The forearm half of a prosthetic wrist coupling drops into an aluminium collar and has to be clamped there, yet come out for service. Design the piece that clamps it.

Measured along the wrist axis from the hand's base (Y = 0, positive toward the hand):

- Collar: internal thread M42 x 1 from Y -2.7 to -5.7, then a 42.2 mm relief to Y -7.3.
- Coupling insert: flat front face at Y -5.8, from 34.1 to 39.96 mm across.
- The hand's plate turns over the collar at Y -2.5 and must not touch.
- As the hand goes in, its locking balls pass through, reaching 36.0 mm across.
- Pull on the insert: 152 N. Twist is carried elsewhere.
- Tightened and loosened from the front with a hand key, in sweat and damp.
- 120 a year.

There are 3.3 mm between the insert's face and the turning plate. A flat threaded ring 3 mm thick fits and stays 0.3 mm below the plate.

The bore is 36.2 mm, which clears the balls by 0.1 mm a side. That leaves a 1.9 mm wide land on the insert, about 225 mm², so 152 N presses with less than 1 MPa.

The key needs a hold that does not stand proud. Two slots, 3 mm wide and 1 mm deep, are milled across the front face. Slots this shallow would soon burr in soft aluminium, so the ring is stainless 303, which also resists sweat fairly well. It is turned, bored and threaded on hollow bar and parted off, then slotted and passivated. The bore's front edge has a 0.3 mm chamfer to lead the balls in.

The ring's shape alone doesn't keep it tight: if it backs off by 0.3 mm, less than a third of a turn, it rubs on the turning plate. Sweat in the thread would also corrode the aluminium collar against the stainless ring, until the ring seized. So it must go in with threadlocker all round its clean, dry thread, which holds it and keeps sweat out. The grade is a low-strength one, because the thread is wide and the slots are shallow. Whether the key then frees the ring without burring the slots has still to be tried on the first one.

CAD program (FreeCAD, mm):

```python
"""Lock ring. A ring key turns it by the two slots in its face. Its bore passes the coupling's balls."""

import FreeCAD as App
import Part
from FreeCAD import Vector

LEAD_IN = 0.3
WRIST_D = 50
LOCK_D = 42  # M42 x 1; goes in clean and dry, with low-strength threadlocker all round the thread
LOCK_Y = (-5.8, -2.8)
LOCK_BORE = 36.2
LOCK_SLOT = (3, 1)


def turned(*profile):
    """Revolves corners (radius, place along the axis)."""
    points = [Vector(radius, y, 0) for radius, y in profile]
    face = Part.Face(Part.makePolygon(points + points[:1]))
    return face.revolve(Vector(0, 0, 0), Vector(0, 1, 0), 360)


def block(x, y, z):
    """A box between two values on each axis."""
    return Part.makeBox(x[1] - x[0], y[1] - y[0], z[1] - z[0], Vector(x[0], y[0], z[0]))


def span(width):
    return (-width / 2, width / 2)


(rear, front), (width, depth) = LOCK_Y, LOCK_SLOT
lock = turned((LOCK_BORE / 2, rear), (LOCK_D / 2, rear), (LOCK_D / 2, front), (LOCK_BORE / 2 + LEAD_IN, front), (LOCK_BORE / 2, front - LEAD_IN))
lock = lock.cut(block(span(WRIST_D), (front - depth, front), span(width)))

result = lock.removeSplitter()
Part.show(result)
```
